We need the frame of a small linear axis, which also guides its carriage on one row of 2.381 mm balls a side, 29 mm long. Datum: base z = 0, middle plane y = 0, one end x = 0.

- Ball centres: y = ±13.2, z = 9.5; loaded balls run from x = 14 to 89.
- Carriage: 26 mm wide, underside at z = 5; 4 mm screw heads on the middle plane reach down to z = 3.7.
- A 0.4 mm wire passes outside each ball row, out to y = 14.85.
- Seal lips slide on the wall tops at z = 13, y = 16.5 to 17.5. Rubber wipers at the carriage's ends sweep the channel's floor, gutter, walls and tracks.
- End housings, 100 mm apart: M2.5 screws at y = ±16.9, z = 3.2 and 9.6; 2 mm dowels, 5 mm deep, at y = ±11.5, z = 2.6.
- Bed: four M3 socket screws on 60 x 18 mm, centred.

The carriage carries 3,920 N. Light dust, grease. Width up to 45 mm. 12,000 a year.

The balls need hard tracks and the ends need threads, so I choose C45 and harden only the tracks. At 12,000 a year a broach pays: one stroke through drawn channel forms the inside with both gothic arches. They are induction hardened to 58 HRC, ground and lapped. The wire needs a slot out to y = 15, and the upper end threads start only 0.65 mm behind it, so the last 9.5 mm at each end stay soft. No loaded ball runs there.

The channel is 26.8 mm wide, 0.4 clear of the carriage each side. Its floor at 4.5 mm takes a 3 mm counterbore, so the M3 heads end flush under the carriage. A gutter at z = 3.4 clears the carriage's screw heads by 0.3 mm.

Overall width is 40 mm. The 6.6 mm wall sees 1,960 N outward, 5 mm above the floor: about 47 MPa over the ball row. A shallow relief under the middle leaves two feet, so the rail doesn't rock.

The model, in CadQuery:

```python
"""Rail. Frame and guide in one: a channel with a ball track in each wall."""

import math
import cadquery as cq

LEAD_IN, THREAD_LEAD_IN = 0.3, 0.2  # chamfers at bores and the channel's top edges, and at tapped holes
PITCH = {2: 0.4, 2.5: 0.45, 3: 0.5}  # coarse threads
CLEAR = {2: 2.2, 2.5: 2.9, 3: 3.4}  # their clearance holes
UNDER_TAP = 2.5  # pitches of drilled hole under a blind thread
RAIL_L, RAIL_W, RAIL_H = 100, 40, 13
RAIL_UPPER_W, RAIL_BAND_H, RAIL_STEP_R = 39, 5.5, 0.5  # the band below the step is the reference edge
RAIL_BEVEL, RAIL_FOOT_BEVEL, RAIL_END_BEVEL = 2, 0.5, 0.4
CHANNEL_W, FLOOR_Z, CHANNEL_R = 26.8, 4.5, 1
GUTTER_W, GUTTER_Z = 9, 3.4
SOLE_RELIEF_W, SOLE_RELIEF_H = 9, 0.3
BASE_HOLES, BASE_CBORE_D, BASE_CBORE_H, BASE_CBORE_R = (60, 18), 6.5, 3, 0.5  # for ISO 4762 M3
END_SCREW_Y, END_SCREW_ZS = 16.9, (3.2, 9.6)  # M2.5 in both end faces
END_SCREW_DEPTH = 6.5
DOWEL_D = 2
DOWEL_Y = 11.5
DOWEL_Z = 2.6
DOWEL_IN = 5
GUIDE_BALL_D, TRACK_Y, TRACK_Z = 2.381, 13.2, 9.5
ARCH, CONTACT, BALL_PLAY = 0.54, 45, 0.003  # flank radius over ball diameter, contact angle, play at a flank that graded balls take up
TRACK_MOUTH_D = 3  # lead-in at the ends of the tracks
WIRE_SLOT_W = 0.8
WIRE_SLOT_Y = 15
END_SCREWS = [(side * END_SCREW_Y, z) for side in (-1, 1) for z in END_SCREW_ZS]
DOWELS = [(side * DOWEL_Y, DOWEL_Z) for side in (-1, 1)]
TRACKS = [(side * TRACK_Y, TRACK_Z) for side in (-1, 1)]


def turned(outline):
    """A solid of revolution about x, from points (x, diameter)."""
    return cq.Workplane("XY").polyline([(x, d / 2) for x, d in outline]).close().revolve(360, (0, 0), (1, 0))


def bore(d, depth):
    """A chamfered hole that goes in along +x from x = 0."""
    return turned([(0, 0), (0, d + 2 * LEAD_IN), (LEAD_IN, d), (depth, d), (depth, 0)])


def countersink(d):
    """A 90 degree cone that goes in along +x from x = 0."""
    return turned([(0, 0), (0, d), (d / 2, 0)])


def tapped(d, depth):
    """A blind tapped hole that goes in along +x from x = 0, with the drilled length under its thread."""
    core, floor = d - PITCH[d], depth + UNDER_TAP * PITCH[d]
    return turned([(0, 0), (0, d + 2 * THREAD_LEAD_IN), (THREAD_LEAD_IN, d), (depth, d), (depth, core), (floor, core), (floor, 0)])


def arch(ball_d):
    """Flank radius of a gothic arch, and how far a flank's centre lies from the ball's, across and back."""
    radius = ARCH * ball_d
    off = radius - ball_d / 2 - BALL_PLAY
    return radius, off * math.sin(math.radians(CONTACT)), off * math.cos(math.radians(CONTACT))


def track(side):
    """The guide track in one wall; its point lies outward."""
    radius, across, back = arch(GUIDE_BALL_D)
    point, open_to = math.sqrt(radius**2 - across**2) - back, radius - across
    x, y = radius * math.cos(math.radians(CONTACT)) - back, radius * math.sin(math.radians(CONTACT)) - across
    return (
        cq.Workplane(cq.Plane((0, side * TRACK_Y, TRACK_Z), (0, side, 0), (1, 0, 0)))
        .moveTo(-back, -open_to)
        .threePointArc((x, -y), (point, 0))
        .threePointArc((x, y), (-back, open_to))
        .close()
        .extrude(RAIL_L)
    )


# right half of the section, then the whole channel
step = RAIL_STEP_R * (1 - math.sqrt(0.5))
rail = (
    cq.Workplane("YZ")
    .moveTo(0, SOLE_RELIEF_H)
    .lineTo(SOLE_RELIEF_W / 2, SOLE_RELIEF_H)
    .lineTo(SOLE_RELIEF_W / 2, 0)
    .lineTo(RAIL_W / 2 - RAIL_FOOT_BEVEL, 0)
    .lineTo(RAIL_W / 2, RAIL_FOOT_BEVEL)
    .lineTo(RAIL_W / 2, RAIL_BAND_H)
    .threePointArc((RAIL_UPPER_W / 2 + step, RAIL_BAND_H + step), (RAIL_UPPER_W / 2, RAIL_BAND_H + RAIL_STEP_R))
    .lineTo(RAIL_UPPER_W / 2, RAIL_H - RAIL_BEVEL)
    .lineTo(RAIL_UPPER_W / 2 - RAIL_BEVEL, RAIL_H)
    .lineTo(CHANNEL_W / 2 + LEAD_IN, RAIL_H)
    .lineTo(CHANNEL_W / 2, RAIL_H - LEAD_IN)
    .lineTo(CHANNEL_W / 2, FLOOR_Z + CHANNEL_R)
    .tangentArcPoint((CHANNEL_W / 2 - CHANNEL_R, FLOOR_Z), relative=False)
    .lineTo(GUTTER_W / 2, FLOOR_Z)
    .lineTo(GUTTER_W / 2, GUTTER_Z + CHANNEL_R)
    .tangentArcPoint((GUTTER_W / 2 - CHANNEL_R, GUTTER_Z), relative=False)
    .lineTo(0, GUTTER_Z)
    .close()
    .extrude(RAIL_L)
    .mirror("XZ", union=True)
)

# room for the wires outside the ball rows
rail = rail.cut(cq.Workplane("YZ", origin=(0, 0, TRACK_Z)).rect(2 * WIRE_SLOT_Y, WIRE_SLOT_W).extrude(RAIL_L))

# bevels under both ends
side_view = (
    cq.Workplane("XZ")
    .polyline([
        (RAIL_END_BEVEL, 0), (RAIL_L - RAIL_END_BEVEL, 0), (RAIL_L, RAIL_END_BEVEL),
        (RAIL_L, RAIL_H + 1), (0, RAIL_H + 1), (0, RAIL_END_BEVEL),
    ])
    .close()
    .extrude(RAIL_W, both=True)
)
rail = rail.intersect(side_view)

for side in (-1, 1):
    rail = rail.cut(track(side))

# counterbored base holes; the wipers ride over the chamfer at their top
cbore_r, cbore_z = BASE_CBORE_D / 2, FLOOR_Z - BASE_CBORE_H
base_hole = (
    cq.Workplane("XZ")
    .moveTo(0, 0)
    .lineTo(CLEAR[3] / 2, 0)
    .lineTo(CLEAR[3] / 2, cbore_z)
    .lineTo(cbore_r - BASE_CBORE_R, cbore_z)
    .tangentArcPoint((cbore_r, cbore_z + BASE_CBORE_R), relative=False)
    .lineTo(cbore_r, FLOOR_Z - LEAD_IN)
    .lineTo(cbore_r + 2 * LEAD_IN, FLOOR_Z + LEAD_IN)
    .lineTo(0, FLOOR_Z + LEAD_IN)
    .close()
    .revolve(360, (0, 0), (0, 1))
)
for i in (-1, 1):
    for j in (-1, 1):
        rail = rail.cut(base_hole.translate((RAIL_L / 2 + i * BASE_HOLES[0] / 2, j * BASE_HOLES[1] / 2, 0)))

# screws, dowels and track mouths in both end faces
for tool, places in (
    (tapped(2.5, END_SCREW_DEPTH), END_SCREWS),
    (bore(DOWEL_D, DOWEL_IN), DOWELS),
    (countersink(TRACK_MOUTH_D), TRACKS),
):
    for y, z in places:
        hole = tool.translate((0, y, z))
        rail = rail.cut(hole).cut(hole.mirror("YZ", (RAIL_L / 2, 0, 0)))

result = rail
```
